The robot lifts racks on a flat, round aluminium plate, 780 mm across. The racks' steel undersides need something to sit on that grips and does not rattle. Four equal pieces cover the plate, so we need 8,000 a year.

From the plate's centre: a camera looks up through a glass 110 mm across, which must stay free. Twelve M10 screws lie sunk in 18 mm recesses on a 416 mm circle, the first at 15 degrees, and must be reachable with the pads in place. The bearing under the plate has its balls on a 388 mm circle, and the weight should reach it without bending the plate. The load is 9.8 kN, with braking at 1 m/s². Up to 5 mm of height is free. Oil from the goods may drip on it.

Each pad is a quarter ring of 4 mm NBR, a rubber that stands oil. The sheet is cut on a steel-rule die, which makes outline and holes in one stroke. Quarters also nest better on a sheet than one large ring.

The ring runs from radius 180 to 385 mm. The inner edge matters most: it lies inside the bearing's 194 mm ball radius, so part of the rack's weight passes straight down into the bearing. The glass stays well clear, and the outer edge stops 5 mm short of the plate's rim.

Three 22 mm holes leave the screw recesses open, so the plate comes off without peeling a pad. Corners are rounded by 10 mm against lifting, and neighbours stand 10 mm apart. Even if the rack's frame touches only a quarter of their area, the pressure is only about 0.1 MPa.

The part in OpenSCAD (millimetres):

```openscad
// Plate pad. Reaches in over the bearing, which so takes the rack's weight straight.

$fn = 360;
eps = 0.01;

function polar(radius, angle, centre = [0, 0]) =
    centre + radius * [cos(angle), sin(angle)];

// Places on a bolt circle.
function ring(diameter, count, start = 0, centre = [0, 0]) =
    [for (k = [0 : count - 1]) polar(diameter / 2, start + 360 * k / count, centre)];

PLATE_SCREWS = ring(416, 12, 15);
TABLE_D = 780;
PAD_T = 4;
PAD_ID = 360;
PAD_HOLE = 22;
PAD_HOLES = [for (k = [0 : 2]) PLATE_SCREWS[k]];
PAD_EDGE = 5;
PAD_CORNER_R = 10;


module oblong(x0, x1, y0, y1) {
    translate([x0, y0])
        square([x1 - x0, y1 - y0]);
}

module rods(diameter, z0, z1, places = [[0, 0]]) {
    for (p = places)
        translate([p[0], p[1], z0])
            cylinder(d = diameter, h = z1 - z0);
}

module plan() {
    offset(r = PAD_CORNER_R)
        offset(delta = -PAD_CORNER_R)
            intersection() {
                difference() {
                    circle(r = TABLE_D / 2 - PAD_EDGE);
                    circle(d = PAD_ID);
                }
                oblong(PAD_EDGE, TABLE_D, PAD_EDGE, TABLE_D);
            }
}

module pad() {
    difference() {
        linear_extrude(height = PAD_T)
            plan();
        rods(PAD_HOLE, -eps, PAD_T + eps, PAD_HOLES);
    }
}

pad();
```
